- The wiping face under each of a robot's two spinning mop discs.
- Hook tape holds it on a flat plastic disc, 132 mm across, with a central hub 25.6 mm across and 1.5 mm high. Water drips onto the pad through holes in the disc.
- The discs' axes are 146 mm apart, and the pads turn in opposite directions without touching.
- Each pad is pressed down with 2.2 to 3.8 N and turns at 170 rpm. The drive can spare 0.19 N m.
- After each run it is scrubbed on small studs in a tray and dried by a fan.
- It must give enough to follow tile joints and keep the disc's edge off skirting boards.
- 200,000 a year.

The pad has to soak up water, yield over joints and survive scrubbing. Microfibre felt sheet does this, and a steel-rule die cuts disc and bore in one stroke with a very cheap tool.

At 144 mm it stands 6 mm out all round the plastic disc, so soft felt meets the skirting first. Two pads at 146 mm centres keep 2 mm between them; a larger pad would soon rub on its neighbour.

The 26 mm bore slips over the hub with 0.4 mm play and centres the pad on the hook tape. A thickness of 5 mm leaves 3.5 mm of felt below the end of the hub, so the plastic stays off the floor.

At 3.8 N, a wet friction of 0.8 and a mean radius of 49 mm, the pad takes 0.15 N m, which the drive can give.

The part in FreeCAD (millimetres):

```python
"""Mop pad."""

import FreeCAD as App
import Part
from FreeCAD import Vector

PAD_D = 144
PAD_BORE = 26
PAD_T = 5

cloth = Part.makeCylinder(PAD_D / 2, PAD_T)
cloth = cloth.cut(Part.makeCylinder(PAD_BORE / 2, PAD_T))

result = cloth
Part.show(result)
```
